Holds six tubes in a centrifuge at 11,000 rpm. Heights are from the large end of the shaft's cone.

- Shaft: cone 22 to 15.2 mm over 17 mm, then M10 thread to +28; cross pin 6 x 36 mm, centred 4 mm below.
- Nut: flange 25.4 x 3 mm, landing at +20; it needs 6 mm of lift under a 26 mm bore circlip.
- Tubes: 29.3 x 115 mm, conical over the last 15 mm, cap 35 x 13 mm, 60 g filled; at least 10,000 x g at the tip. Caps must stand proud for fingers.
- Rotor lid: seat at +51, 146 mm across; spigot 138 mm, 7 mm deep.
- Chamber: 240 mm inside, floor at -75; keep 10 mm clear.
- Motor: neck 44 mm across up to -19, hood within 96 mm across up to -33.
- Autoclaved at 121 °C, removed by hand.
- 1,500 yearly.

Speed loads the rotor with its own mass, so I want strength for weight: 7075-T6, forged, then turned, bored, milled, hard anodised and balanced.

The bores lean 23°, which puts the tips at 87 mm: 1,152² x 0.087 / 9.81, about 11,800 x g. They are 30.4 mm wide, 1.1 mm over the tube, with a conical seat. The tubes stand 17 mm proud. The flank follows the bores and leaves at least 4.3 mm of wall outside them; the largest diameter is 200 mm, 20 mm clear of the chamber.

A thin ring at that radius sees 2,810 x 1,152² x 0.1² = 37 MPa. To save mass and load, the underside is hollow, which also admits the motor's neck, and has six 30 mm scallops between the bores.

Three slots across the hub, 6.4 mm wide with chamfered mouths, let the pin enter at every 60°. A 27.2 mm groove holds the circlip over the nut.

The model, in build123d:

```python
"""Rotor. z = 0 is its underside; the large end of the shaft's cone, from which the brief counts heights, is at z = 60."""

from math import radians, tan
from build123d import *

ROTOR_R = 100
RIM_R = 73
RIM_Z = 111
WELL_R = 69
LEDGE_Z = 103.5
WELL_Z = 92
HUB_LOW, HUB_TOP, POCKET_D = 50, 80, 26
CONE_D = 22
CONE_L = 20
HUB_BORE = 14
CONE_Z = HUB_TOP - CONE_L
DRIVER_D = 6
DRIVER_L = 36
DRIVER_SLOT, SLOT_LEAD = (DRIVER_L + 8, DRIVER_D + 0.4, CONE_Z - HUB_LOW), 1.5
TUBE_D = 29.3
TUBE_L = 115
TUBE_CONE = 15
CONE_ANGLE = 41
PLACES, TILT, CAP_R, CAP_Z, BORE_D, PROUD, LEAD_IN = 6, 23, 42, 112, 30.4, 17, 0.6  # the tubes' places and bores
BORE_DEPTH = TUBE_L - TUBE_CONE - PROUD + TUBE_D / 2 / tan(radians(CONE_ANGLE))
BORE_STRAIGHT = BORE_DEPTH - BORE_D / 2 / tan(radians(CONE_ANGLE))
MOUTHS = [Rot(Z=360 / PLACES * k) * Pos(CAP_R, 0, CAP_Z) * Rot(Y=-TILT) * Pos(Z=-PROUD) for k in range(PLACES)]
WELL_FOOT, LEDGE_R = [MOUTHS[0].position.X + (z - MOUTHS[0].position.Z) / tan(radians(TILT)) for z in (WELL_Z, LEDGE_Z)]
ROTOR_FLANK = [(RIM_R - 1, RIM_Z), (RIM_R, RIM_Z - 1), (RIM_R, 89), (ROTOR_R, 26)]  # flank, skirt and hollow follow the bores
ROTOR_SKIRT = [(ROTOR_R, 19), (92, 0)]
ROTOR_HOLLOW = [(84, 0), (65, 11), (48.5, HUB_LOW - 2), (45.5, HUB_LOW)]
RELIEF_R, RELIEF_W, RELIEF_H = (45, 71), 30, 45  # scallops between the bores
ROTOR_CONE = [(CONE_D / 2 + 0.5, HUB_LOW), (CONE_D / 2 + 0.5, CONE_Z - 0.5), (CONE_D / 2, CONE_Z), (HUB_BORE / 2, HUB_TOP)]
ROTOR_FLOOR = [(POCKET_D / 2, WELL_Z), (WELL_FOOT, WELL_Z), (LEDGE_R, LEDGE_Z)]
ROTOR_RIM = [(WELL_R, LEDGE_Z), (WELL_R, RIM_Z - 1.5), (WELL_R + 0.7, RIM_Z)]
NUT_FLANGE = 3
NUT_FLOAT, CIRCLIP_T = 6, 1.2  # then the flange meets the circlip, and the last 2 of thread jack the rotor off its cone
CIRCLIP_GROOVE = (27.2, HUB_TOP + NUT_FLANGE + NUT_FLOAT + CIRCLIP_T, 1.3)  # DIN 472 26: diameter, top, width


def turned(*points):
    """Body of revolution about z from (radius, z) corners."""
    with BuildPart() as body:
        with BuildSketch(Plane.XZ):
            Polygon(*points, align=None)
        revolve()
    return body.part


def ring(outer, inner, height):
    return turned((inner / 2, 0), (outer / 2, 0), (outer / 2, height), (inner / 2, height))


r, (slot_l, slot_w, slot_depth), (groove_d, groove_top, groove_w) = BORE_D / 2, DRIVER_SLOT, CIRCLIP_GROOVE
with BuildPart() as slot:
    with BuildSketch():
        SlotOverall(slot_l, slot_w)
    extrude(amount=slot_depth)
    with BuildSketch():
        SlotOverall(slot_l + 2 * SLOT_LEAD, slot_w + 2 * SLOT_LEAD)
    extrude(amount=SLOT_LEAD, taper=45)
with BuildPart() as rotor:
    add(turned(*ROTOR_FLANK, *ROTOR_SKIRT, *ROTOR_HOLLOW, *ROTOR_CONE, (POCKET_D / 2, HUB_TOP), *ROTOR_FLOOR, *ROTOR_RIM), rotation=(0, 0, 30))
    add(Pos(Z=groove_top - groove_w) * ring(groove_d, HUB_BORE, groove_w), mode=Mode.SUBTRACT)
    with Locations(*MOUTHS):
        add(turned((0, -BORE_DEPTH), (r, -BORE_STRAIGHT), (r, -LEAD_IN), (r + (LEAD_IN + 4) * tan(radians(CONE_ANGLE)), 4), (0, 4)), mode=Mode.SUBTRACT)
    with Locations(*[Pos(Z=HUB_LOW) * Rot(Z=360 / PLACES * k) for k in range(PLACES // 2)]):  # the driver pin enters in line with any pair of bores
        add(slot.part, mode=Mode.SUBTRACT)
    with BuildSketch():
        with PolarLocations(sum(RELIEF_R) / 2, PLACES, 180 / PLACES):
            SlotCenterToCenter(RELIEF_R[1] - RELIEF_R[0], RELIEF_W)
    extrude(amount=RELIEF_H, mode=Mode.SUBTRACT)

result = rotor.part
```
